An engine crane's mast is held back by a tie on each side; this is the one for the near side. Its top is bolted with an M16 bolt to the outer side of the mast, a vertical face parallel to the crane's length. Measured from that bolt on that face, the lower bolt, an M12, lies 1,115 mm down, 81 mm forward and 128 mm outward, on the inner side of a base tube, a vertical face that splays outward 10° towards the front. The rated load pulls the tie with 21 kN. It works in a damp garage, and 2,000 are made a year.

The two faces are neither in line nor parallel, so a straight bar would touch each only on an edge. This stay is S355 flat, 40 x 8 mm, with a shallow crank near each end: 6.7° placed 50 mm from the top bolt, and about 12° placed 60 mm from the lower one. The lower crease runs skew across the bar, to turn the end into the splayed face.

The plain pull is only 21 kN / 320 mm² = 66 MPa, and 114 MPa beside the 17 mm top hole. The cranks set the thickness: they stand 5 to 6 mm off the line between the bolts, so the pull also bends them, to an estimated 255 MPa that is still to be tested.

The blank is laser cut with both holes, 17 and 13 mm, well clear of the bends. The press brake gives an inside radius of 25 mm, about three thicknesses. Powder coat follows.

The part in CadQuery (millimetres):

```python
"""Near stay. The origin is on the top bolt's axis, midway through the thickness, so 4 mm out from the mast's face.
x runs down the stay's top end, and z points outward from the mast."""

from math import cos, copysign, degrees, radians, sin, tan
import cadquery as cq

LEG_TUBE = MAST_TUBE = (70, 70, 5)
STUB_TUBE = (70, 70, 4)
STAY_T = 8
M12_HOLE = 13
M16_HOLE = 17
DECK, SPLAY, LEG_ROOT = 195, 10, 178
LEG_Z = DECK - LEG_TUBE[1] / 2
STAY_FOOT = 105
SHIM_T = 2.5  # the base tube's middle lies half of this further out than the leg's
LEAN = 18.5
HEAD_Z = 1360
STAY_Z = 1275
FOOT_T = 12
FOOT_Z = DECK + FOOT_T
MAST_LENGTH = (HEAD_Z - FOOT_Z) / cos(radians(LEAN))
MAST_X = -MAST_LENGTH * sin(radians(LEAN))
STAY_TOP = (STAY_Z - FOOT_Z) / cos(radians(LEAN))
STAY_WIDTH, STAY_TABS, STAY_END, STAY_BEND = 40, (50, 60), 26, 25


def polar(r, angle):
    return r * cos(radians(angle)), r * sin(radians(angle))


def leg_frame(side):
    """x runs out along the leg; side -1 is the near one."""
    return cq.Location((0, side * LEG_ROOT, LEG_Z), (0, 0, 1), 180 - side * SPLAY)


def stub_frame(side):
    """The same for the stub, the base tube that the stay is bolted to, SHIM_T / 2 further out."""
    return leg_frame(side) * cq.Location((0, -side * SHIM_T / 2, 0))


def stay_layout():
    """The near stay's length between bolts, and its bends (place, skew, angle)."""
    top = cq.Vector(MAST_X + STAY_TOP * sin(radians(LEAN)), -(MAST_TUBE[1] + STAY_T) / 2, STAY_Z)
    foot_place = stub_frame(-1) * cq.Location((STAY_FOOT, -(STUB_TUBE[0] + STAY_T) / 2, 0))
    foot = cq.Vector(foot_place.toTuple()[0])
    mast_side, stub_side = cq.Vector(0, -1, 0), cq.Vector(*polar(1, SPLAY - 90), 0)
    middle = last = foot - top
    for _ in range(5):
        first = cq.Vector(middle.x, 0, middle.z).normalized()
        middle = foot - last.normalized() * STAY_TABS[1] - top - first * STAY_TABS[0]
        across = mast_side.cross(first)
        normal = middle.cross(across).normalized()
        crease, turn = stub_side.cross(normal), degrees(normal.getAngle(stub_side))
        turned = cq.Location((0, 0, 0), crease, -turn) * cq.Location(middle)
        last = cq.Vector(turned.toTuple()[0])
    knee = STAY_TABS[0] + middle.Length
    return knee + STAY_TABS[1], [
        (STAY_TABS[0], 0, degrees(first.getAngle(middle))),
        (knee, degrees(crease.getAngle(middle)) - 90, -turn),
    ]


STAY_LENGTH, STAY_BENDS = stay_layout()


def stay_blank():
    return (
        cq.Workplane("XY", origin=(STAY_LENGTH / 2, 0, 0))
        .slot2D(STAY_LENGTH + 2 * STAY_END, 2 * STAY_END)
        .extrude(STAY_T / 2, both=True)
        .intersect(cq.Workplane("XY").box(4 * STAY_LENGTH, STAY_WIDTH, 2 * STAY_T))
        .cut(cq.Workplane("XY").circle(M16_HOLE / 2).extrude(STAY_T, both=True))
        .cut(cq.Workplane("XY", origin=(STAY_LENGTH, 0, 0)).circle(M12_HOLE / 2).extrude(STAY_T, both=True))
    )


rest, place, radius = stay_blank(), cq.Location(), STAY_BEND + STAY_T / 2
reach = 2 * STAY_LENGTH
half_space = cq.Workplane("XY").box(reach, reach, 4 * STAY_T)
stay = cq.Workplane("XY")
for at, skew, angle in STAY_BENDS:
    # x runs across the bend line, y along it
    line = cq.Location((at, 0, 0), (0, 0, 1), -skew)
    zone, r = radius * radians(abs(angle)), copysign(radius, angle)
    before = half_space.translate((-(reach + zone) / 2, 0, 0)).val().moved(line)
    after = half_space.translate(((reach + zone) / 2, 0, 0)).val().moved(line)

    # the flat up to the bend
    flat = rest.intersect(cq.Workplane(obj=before))
    stay = stay.union(cq.Workplane(obj=flat.val().moved(place)))

    # the bend, through its start, middle and end sections
    sections = []
    for k in (0, 0.5, 1):
        fold = place * line * cq.Location((-zone / 2, 0, r), (0, 1, 0), -angle * k)
        shift = zone * (k - 0.5) * tan(radians(skew))
        section = cq.Workplane("YZ", origin=(0, shift, -r)).rect(STAY_WIDTH / cos(radians(skew)), STAY_T)
        sections.append(section.val().moved(fold))
    stay = stay.union(cq.Workplane(obj=cq.Solid.makeLoft(sections)))

    # what is left goes on from the end of the bend
    rest = rest.intersect(cq.Workplane(obj=after))
    unline = cq.Location((0, 0, 0), (0, 0, 1), skew) * cq.Location((-at, 0, 0))
    place = fold * cq.Location((-zone / 2, 0, -r)) * unline

stay = stay.union(cq.Workplane(obj=rest.val().moved(place)))

result = stay
```
